Design the arm that carries one motor of a tunnel-mapping quadcopter. It reaches far out and is easily hit in a crash, and the operator pays for the spare. Stations are measured along the arm from the aircraft's centre.

- Inner end: enters a socket 10.2 mm wide with 2 mm corner radii, closed at 17.9 mm and open from 25 mm, in a key 5.7 mm thick.
- Plates above and below reach out to about 59 mm. They must clamp the arm and not the key.
- M3 screws pass through at 25, 40 and 52.5 mm.
- Motor: axis at 166.5 mm, on four M3 screws from below on a 19 mm circle, at 45° to the arm. Its shaft end, 5.4 mm across, stops 0.3 mm above the arm and must stay free.
- Three 2.2 mm wires lie along the top.
- Loads: 15 N thrust; a 100 N upward knock at the motor.
- 400 a year.

A cheap spare that survives the knock points to one flat piece, milled from 7075-T6 plate. At 6 mm it is 0.3 mm thicker than the key, so the plates grip it.

The worst section is at the 52.5 mm screw. There 100 N × 114 mm = 11.4 N m acts on (18 − 3.8) × 6² / 6 = 85 mm³, about 140 MPa with the edge chamfers counted. The alloy yields above 450 MPa. The root is 18 mm wide around the outer two screws, which wins back part of what their holes take; beyond the plates it tapers to 16 mm.

The tongue is 10 mm wide, with 2.5 mm corners that clear the socket's. The motor sits on a 30 mm round pad, blended into the beam by 14 mm radii, with an 8 mm hole under the shaft end. An 11 mm wide nose runs on 23 mm past the motor's axis. The top edges are chamfered 0.8 mm, and the screw holes are 3.2 mm.

The part in CadQuery (millimetres):

```python
"""Arm. Lies along x; the origin is the aircraft's centre."""

import math
import cadquery as cq

M3_CLOSE = 3.2
HOLE_LEAD_IN = 0.3
ROTOR_X = 125
ROTOR_Y = 110  # half the fore-and-aft spacing
ARM_L = math.hypot(ROTOR_X, ROTOR_Y)
ARM_T = 6
TONGUE_START, TONGUE_END, TONGUE_W, TONGUE_R = 18, 27, 10, 2.5
ROOT_START, ROOT_END, ROOT_W = 36, 58, 18
BEAM_START, BEAM_W = 76, 16
PAD_D, PAD_BLEND, NOSE_L, NOSE_W = 30, 14, 23, 11
ARM_CHAMFER = 0.8
ARM_SCREWS = (25, 40)
STAND_SCREW = 52.5
MOTOR_PCD, SHAFT_RELIEF_D = 19, 8  # four M3 on the 19 mm motor circle
WINDOW_R = 4
BLEND_R = 6


def polar(radius, angle):
    return radius * math.cos(math.radians(angle)), radius * math.sin(math.radians(angle))


MOTOR_HOLES = [polar(MOTOR_PCD / 2, 45 + 90 * k) for k in range(4)]


def led_in_hole(d, thickness):
    """A through hole from z = 0 up, chamfered at both mouths."""
    bore, mouth = d / 2, d / 2 + HOLE_LEAD_IN
    return (
        cq.Workplane("XZ")
        .polyline([(0, 0), (mouth, 0), (bore, HOLE_LEAD_IN), (bore, thickness - HOLE_LEAD_IN), (mouth, thickness), (0, thickness)])
        .close()
        .revolve(360, (0, 0, 0), (0, 1, 0))
    )


half = [(TONGUE_START, TONGUE_W / 2), (TONGUE_END, TONGUE_W / 2), (ROOT_START, ROOT_W / 2), (ROOT_END, ROOT_W / 2), (BEAM_START, BEAM_W / 2), (ARM_L, BEAM_W / 2)]
hole = led_in_hole(M3_CLOSE, ARM_T)
screws = [(station, 0) for station in (*ARM_SCREWS, STAND_SCREW)] + [(ARM_L + x, y) for x, y in MOTOR_HOLES]
holes = cq.Workplane("XY").pushPoints(screws).eachpoint(lambda loc: hole.val().moved(loc))

arm = (
    cq.Workplane("XY")
    .polyline([(x, -y) for x, y in half] + half[::-1])
    .close()
    .extrude(ARM_T)
    .union(cq.Workplane("XY").pushPoints([(ARM_L, 0)]).circle(PAD_D / 2).extrude(ARM_T))
    .union(cq.Workplane("XY").pushPoints([(ARM_L + NOSE_L / 2, 0)]).slot2D(NOSE_L, NOSE_W).extrude(ARM_T))
)
arm = arm.edges("|Z").filter(lambda e: ARM_L + 1 < e.Center().x < ARM_L + PAD_D / 2).fillet(WINDOW_R)
arm = arm.edges("|Z").filter(lambda e: BEAM_START + 1 < e.Center().x < ARM_L - 1).fillet(PAD_BLEND)
arm = arm.edges("|Z").filter(lambda e: TONGUE_END - 1 < e.Center().x < BEAM_START + 1).fillet(BLEND_R)
arm = arm.edges("|Z and <X").fillet(TONGUE_R)
arm = arm.faces(">Z").edges().chamfer(ARM_CHAMFER)
arm = arm.cut(holes)
arm = arm.cut(cq.Workplane("XY").pushPoints([(ARM_L, 0)]).circle(SHAFT_RELIEF_D / 2).extrude(ARM_T))

result = arm
```
